- Housing tube between a vacuum gauge's fitting and cable plug; earths one to the other.
- Datum: centre of the fitting end; z toward the plug, x to the right seen from the fitting, y up. Millimetres.
- Outline 45×25.5, faces R104 above and below, R56 at the sides, flush with the cap.
- Cap: meets at z 60.5 on an R104 arc bulging toward the plug; lips 1.35 inside the outline; 2.4 peg below at z 52.
- Base plate: 2.5 thick, flush at z 0, edge 1.4 inside the outline; M3×8 countersunk screws at x ±17, y 0.
- Plug plate: two M2 screws at x ±17.8, y −5.7, tips at z 54; 100 N cable pull, which prying may double.
- Main board: 41.8×1.6, underside y 2.5, slid in from the plug end.
- Sensor board: 28.8 wide, guided within 0.2, one way round; slot 2 wide at x −6.5, up to y −9.1.
- Indoor air, 10–50 °C; 10,000 a year.

Two boards slide in and four screws run lengthwise, so nearly every feature follows the axis. That suits an extrusion in aluminium 6063-T6, sawn and then machined at the ends. It is anodised with the threads plugged, because the oxide would insulate the screws that carry the earth.

- The 1.2 mm wall leaves the cap's lips 0.15 mm of play and the base plate 0.2 mm.
- The M3 bosses are 4.8 mm across. Their inner sides stand 29.2 mm apart and guide the sensor board.
- Grooves 1.9 mm wide take the 1.6 mm main board.
- A rib at x −6.5 enters the sensor board's slot and blocks a reversed board.
- The inner features are cut back 2.5 mm to seat the base plate. Two ribs at x ±16 extend that seat to about y 10; without them it would end at y 5.5.
- Each M2 screw engages 5 mm. With prying, 100 N / (π × 2 × 5) = 3 MPa on the thread.

The model, in FreeCAD:

```python
"""Sleeve. Here z runs against the brief's: 0 at the fitting end, negative toward the plug; x and y are the same."""

import math

import FreeCAD as App
import Part
from FreeCAD import Vector

WIDTH, HEIGHT = 45, 25.5
BOW_R, SIDE_R, CORNER_R = 104, 56, 0.5
SLEEVE_L, WALL = 60.5, 1.2
PEG_HOLE, PEG_AT = 2.8, -52
PORT_X, PORT_D = 17, 4.8  # screw bosses
RIB_T, RIB_X, GROOVE = 1.2, 19, 1.9  # board grooves
SEAT_X, SEAT_W, SEAT_UP = 16, 1.8, 8.5  # two ribs keep the base plate from rocking
KEY_X, KEY_UP = -6.5, -9.5  # a rib on one side lets the sensor in one way round only
SCREW_D = 3
SCREW_CORE = 2.5
TAP_DEPTH = 8
CORE_DEPTH = 10
PORTS = [(PORT_X, 0), (-PORT_X, 0)]
TIE_X, TIE_UP, TIE_PORT_D = 17.8, -5.7, 4
TIE_D = 2
TIE_CORE = 1.6
TIE_TAP_DEPTH = 7.5
TIE_CORE_DEPTH = 9
TIES = [(TIE_X, TIE_UP), (-TIE_X, TIE_UP)]
PLATE_T = 2.5
ROUGH_L = SLEEVE_L + 1  # runs past the seam, which then trims it
DOWN = Vector(0, 0, -1)
UP = Vector(0, 0, 1)


def section(inset=0):
    """The housing's outline, drawn in by inset."""
    side = Vector(WIDTH / 2 - SIDE_R, 0, 0)
    bow = Vector(0, HEIGHT / 2 - BOW_R, 0)

    # centre of the corner's rounding, from its distances to the two arc centres
    side_reach = SIDE_R - inset - CORNER_R
    bow_reach = BOW_R - inset - CORNER_R
    gap = (bow - side).Length
    along = (side_reach**2 - bow_reach**2 + gap**2) / (2 * gap)
    across = math.sqrt(side_reach**2 - along**2)
    u = (bow - side).normalize()
    centre = side + u * along + Vector(-u.y, u.x, 0) * across

    to_side = (centre - side).normalize()
    to_bow = (centre - bow).normalize()
    a = centre + to_side * CORNER_R
    m = centre + (to_side + to_bow).normalize() * CORNER_R
    b = centre + to_bow * CORNER_R

    half = [Vector(WIDTH / 2 - inset, 0, 0), a, m, b, Vector(0, HEIGHT / 2 - inset, 0)]
    half += [Vector(-p.x, p.y, 0) for p in (b, m, a)]
    points = half + [p * -1 for p in half]
    edges = [
        Part.Arc(points[i], points[(i + 1) % 16], points[(i + 2) % 16]).toShape()
        for i in range(1, 16, 2)
    ]
    return Part.Face(Part.Wire(edges))


def behind_seam(z):
    """What lies on the sleeve's side of the curved seam that crosses the axis at z."""
    return Part.makeCylinder(BOW_R, 4 * HEIGHT, Vector(0, -2 * HEIGHT, z + BOW_R), Vector(0, 1, 0))


def boss(x, y, d, t):
    """A round boss, tied to the side wall by a web of thickness t flush with its top."""
    r = d / 2
    end = WIDTH / 2 - WALL / 2
    top = Vector(x, y + r, 0)
    low = Vector(x + math.sqrt(r**2 - (t - r)**2), y + r - t, 0)
    arc = Part.Arc(top, Vector(x - r, y, 0), low).toShape()
    web = Part.makePolygon([low, Vector(end, low.y, 0), Vector(end, top.y, 0), top])
    return Part.Face(Part.Wire([arc, web])).extrude(DOWN * ROUGH_L)


def rounded_rib(x, y, width, height):
    """A rib centred on x, y with its long edges rounded."""
    rib = Part.makeBox(width, height, ROUGH_L, Vector(x - width / 2, y - height / 2, -ROUGH_L))
    return rib.makeFillet(0.4, [e for e in rib.Edges if e.BoundBox.ZLength > ROUGH_L / 2])


def sleeve_ribs():
    ribs = [
        boss(PORT_X, 0, PORT_D, RIB_T),
        boss(TIE_X, TIE_UP, TIE_PORT_D, TIE_PORT_D),
        Part.makeBox(WIDTH / 2 - WALL / 2 - RIB_X, RIB_T, ROUGH_L,
                     Vector(RIB_X, PORT_D / 2 + GROOVE, -ROUGH_L)),
        rounded_rib(SEAT_X, HEIGHT / 2, SEAT_W, HEIGHT - 2 * SEAT_UP),
    ]
    ribs += [rib.mirror(Vector(0, 0, 0), Vector(1, 0, 0)) for rib in ribs]
    ribs.append(rounded_rib(KEY_X, -HEIGHT / 2, RIB_T, HEIGHT + 2 * KEY_UP))

    # the ribs end inside the wall, and below the seat of the base plate
    room = section(WALL / 2).translated(DOWN * PLATE_T).extrude(DOWN * SLEEVE_L)
    return [rib.common(room) for rib in ribs]


sleeve = section().extrude(DOWN * ROUGH_L)
sleeve = sleeve.cut(section(WALL).translated(UP).extrude(DOWN * (ROUGH_L + 2)))
sleeve = sleeve.multiFuse(sleeve_ribs())
sleeve = sleeve.common(behind_seam(-SLEEVE_L)).removeSplitter()

for x, y in PORTS:
    at = Vector(x, y, -PLATE_T)
    sleeve = sleeve.cut(Part.makeCylinder(SCREW_D / 2, TAP_DEPTH, at, DOWN))
    sleeve = sleeve.cut(Part.makeCylinder(SCREW_CORE / 2, CORE_DEPTH, at, DOWN))
for x, y in TIES:
    at = Vector(x, y, -SLEEVE_L)
    sleeve = sleeve.cut(Part.makeCylinder(TIE_D / 2, TIE_TAP_DEPTH, at, UP))
    sleeve = sleeve.cut(Part.makeCylinder(TIE_CORE / 2, TIE_CORE_DEPTH, at, UP))
sleeve = sleeve.cut(Part.makeCylinder(PEG_HOLE / 2, HEIGHT, Vector(0, 0, PEG_AT), Vector(0, -1, 0)))

result = sleeve
Part.show(result)
```
